- Crosses the rear of a drawer bank; supports the worktop and guides the lock's moving parts.
- Datum: bank's middle x = 0, cabinet face y = 0, worktop underside z = 0.
- Side walls: inner faces x = ±296, tops at z = -34. Rear wall at y = 443.8. Drawers reach y = 398 and z = -97.
- A lock rod, 8 mm, turns on the axis x = 0, z = -43 and is laid in from above. Its crank starts at y = 399.
- An upright locking bar, a 3 mm angle, fills x -16 to 28 and y 418.5 to 439 and slides 11.4 mm up and down. Catches 3 mm thick stand forward from its edge at x = -16 to y = 400. The bar is lowered in from above, catches included.
- A locked drawer pulls the bar forwards with up to 200 N, shared with a lower guide.
- A 37 mm thick worktop spreads 1.2 kN along the rail.
- 3,000 a year.

The rail needs a flange under the worktop and a guide plate further back and lower down. One Z-shaped fold in 1.2 mm DC01 gives both: a 34 mm top flange, a web at y = 372 in front of the crank, and a shelf at z = -83 that runs back to y = 443. Laps of 20 mm at the ends are welded to the side walls.

The shelf has a cut-out in the shape of the bar's angle with 0.4 mm of play all round. A wider slot in front of it lets the catches through as the bar is lowered in.

The rod lies in an 8.4 mm slot that is open at the top, so it drops in before the worktop goes on. This costs strength. Only 36 mm of web remain at mid-span, and the rail relies on the thick worktop to bridge the slot. I would load test that spot.

The blank is laser cut, since its cut-outs have odd shapes, and the part is powder coated.

The part in OpenSCAD (millimetres):

```openscad
// Cross rail.

$fn = 96;

TOP = 968;
T = 1.2;
RETURN = 20;
RAIL_TOP = 34;
DRAWER_W = 565;
SLIDE_T = 13.5;  // room for a drawer slide between the drawer and each side wall
JAMB = DRAWER_W / 2 + SLIDE_T;
LOCK_Z = 925;
ROD_D = 8;
CROSS_Y = 372;
CROSS_Z = 885;
CROSS_END = 443;
PLAY = 0.4;
BAR_T = 3;
BAR_X = -16;
BAR_W = 44;
BAR_Y = 439;
SPINE_Y = 418.5;
CATCH_Y = 400;
CATCH_X = BAR_X + BAR_T / 2;

low = CROSS_Z - TOP;
web = CROSS_Y + T;
eps = 0.01;

// points of a quarter arc from angle a to angle b
function arc(centre, r, a, b) =
    let (n = $fn / 4)
    [for (i = [0 : n]) centre + r * [cos(a + (b - a) * i / n), sin(a + (b - a) * i / n)]];

// The angle of the locking bar with its play.
module bar_slot() {
    thick = BAR_T + 2 * PLAY;
    depth = BAR_Y - SPINE_Y + 2 * PLAY;
    translate([BAR_X - PLAY, BAR_Y + PLAY])
        polygon([
            [0, 0],
            [BAR_W + 2 * PLAY, 0],
            [BAR_W + 2 * PLAY, -thick],
            [3 * BAR_T, -thick],
            [3 * BAR_T, -3 * BAR_T],
            [thick, -3 * BAR_T],
            [thick, -depth],
            [0, -depth]
        ]);
}

module rail() {
    rotate([90, 0, 90])
        linear_extrude(2 * (JAMB - 2 * T), center = true)
            polygon(concat(
                [[CROSS_Y - RAIL_TOP, -T]],
                arc([CROSS_Y - T, -2 * T], T, 90, 0),
                arc([CROSS_Y + 2 * T, low + 2 * T], 2 * T, 180, 270),
                [[CROSS_END, low], [CROSS_END, low + T]],
                arc([CROSS_Y + 2 * T, low + 2 * T], T, 270, 180),
                arc([CROSS_Y - T, -2 * T], 2 * T, 0, 90),
                [[CROSS_Y - RAIL_TOP, 0]]
            ));
}

// rectangle from y = front to y = back, with its back corners rounded
module lap_outline(half, front, back, r) {
    polygon(concat(
        [[-half, front], [half, front]],
        arc([half - r, back - r], r, 0, 90),
        arc([-half + r, back - r], r, 90, 180)
    ));
}

// laps on the slide walls
module laps() {
    height = -low - 4 * T;
    translate([0, 0, low + 2 * T])
        linear_extrude(height)
            difference() {
                lap_outline(JAMB, web - RETURN, web, 2 * T);
                lap_outline(JAMB - T, web - RETURN - eps, CROSS_Y, T);
            }
}

module rod_slot() {
    hull()
        for (z = [-1, 1] * (TOP - LOCK_Z))
            translate([0, 0, z])
                rotate([-90, 0, 0])
                    cylinder(d = ROD_D + PLAY, h = CROSS_END);
}

module catch_slot() {
    translate([CATCH_X, (SPINE_Y + CATCH_Y) / 2])
        square([3 * BAR_T, SPINE_Y - CATCH_Y + 2 * BAR_T], center = true);
}

difference() {
    union() {
        rail();
        laps();
    }

    rod_slot();

    // guides the bar, and lets its catches pass freely
    translate([0, 0, low - eps])
        linear_extrude(-low + eps) {
            bar_slot();
            catch_slot();
        }
}
```
